- Links a rover's side arm to the upright rail that carries its paint sprayer, and lets crews shift the rail 25 mm in height by hand.
- Datum: centre of the arm's end face, a 30 x 30 mm aluminium tube pointing outward.
- Rail: 30 mm wide, its flat back facing forward, 74 mm ahead of the datum and centred 43 mm further out.
- In the rail's back, at its lowest setting: an M6 clamping knob 73 mm below the datum, and a 12 mm guide sleeve 32 mm below it. The sleeve sets both ends of the travel.
- A tyre's outer face lies 16.5 mm inward of the datum.
- Load: 100 N fore or aft at the nozzle, 262 mm below the datum.
- Rain, paint and knocks.
- 100 a year.

The arm's end and the rail's back are at right angles, so one bend joins them. I fold an L from 5 mm 5052 plate with an 8 mm inside radius. One leg is welded to the arm, outboard of the tyre, and the other lies flat against the rail.

The knock twists the rail's leg. Next to the slots it is about 111 mm high, and 22 N m gives 3 x 22,000 / (111 x 5²) = 24 MPa. Both legs lose a corner that carries little.

Two upright slots do the adjusting. The knob's is 6.6 mm wide and longer than it needs. The sleeve's is 12.5 mm wide and 37.1 mm long, so the sleeve travels 25 mm and stops at either end. Being round, it keeps the rail upright only together with the knob's stud, 41 mm below it. Until the knob is tight, their play lets the rail lean by up to 0.8° either way, about 3 mm at the nozzle, so crews set it upright before they tighten. Tumbling breaks the edges, since hands work here; powder coating follows welding.

CAD program (CadQuery, mm):

```python
"""Sprayer bracket. x points outward, y aft and z up; the centre of the arm's end face is at (309, 10, 298)."""

import cadquery as cq

SLAB = 5
CLEAR = {3: 3.4, 4: 4.5, 5: 5.5, 6: 6.6, 8: 9, 10: 11}
CROSS_Y = 10
CROSS_Z = 298
NOZZLE_X = 352
RAIL_W = 30
RAIL_Y = -64
KNOB_Z = 225
GUIDE_Z = 266
HEIGHT_TRAVEL = 25
GUIDE_D = 12
BRACKET_X, BRACKET_FROM, BRACKET_TO = 309, 200, 326
BEND_R = 8

front, edge, rear = RAIL_Y - SLAB, NOZZLE_X + RAIL_W / 2 + 1, CROSS_Y + 21
middle = (BRACKET_FROM + BRACKET_TO) / 2

bracket = (
    cq.Workplane("XY", origin=(0, 0, BRACKET_FROM))
    .polyline([
        (BRACKET_X, rear),
        (BRACKET_X, front),
        (edge, front),
        (edge, RAIL_Y),
        (BRACKET_X + SLAB, RAIL_Y),
        (BRACKET_X + SLAB, rear),
    ])
    .close()
    .extrude(BRACKET_TO - BRACKET_FROM)
    .edges(cq.selectors.NearestToPointSelector((BRACKET_X + SLAB, RAIL_Y, middle)))
    .fillet(BEND_R)
    .edges(cq.selectors.NearestToPointSelector((BRACKET_X, front, middle)))
    .fillet(BEND_R + SLAB)
)

rail_face = cq.Workplane("XZ", origin=(0, RAIL_Y, 0))
bracket = bracket.cut(
    rail_face
    .polyline([(BRACKET_X + 14, BRACKET_TO), (edge, BRACKET_TO - 30), (edge, BRACKET_TO)])
    .close()
    .extrude(SLAB)
)
bracket = bracket.cut(
    cq.Workplane("YZ", origin=(BRACKET_X, 0, 0))
    .polyline([(front + 25, BRACKET_FROM), (rear, BRACKET_FROM), (rear, CROSS_Z - 24)])
    .close()
    .extrude(SLAB)
)
for z, width, ends in ((KNOB_Z, CLEAR[6], 7.6), (GUIDE_Z, GUIDE_D + 0.5, GUIDE_D + 0.1)):
    bracket = bracket.cut(
        rail_face
        .pushPoints([(NOZZLE_X, z + HEIGHT_TRAVEL / 2)])
        .slot2D(HEIGHT_TRAVEL + ends, width, 90)
        .extrude(SLAB)
    )

result = bracket
```
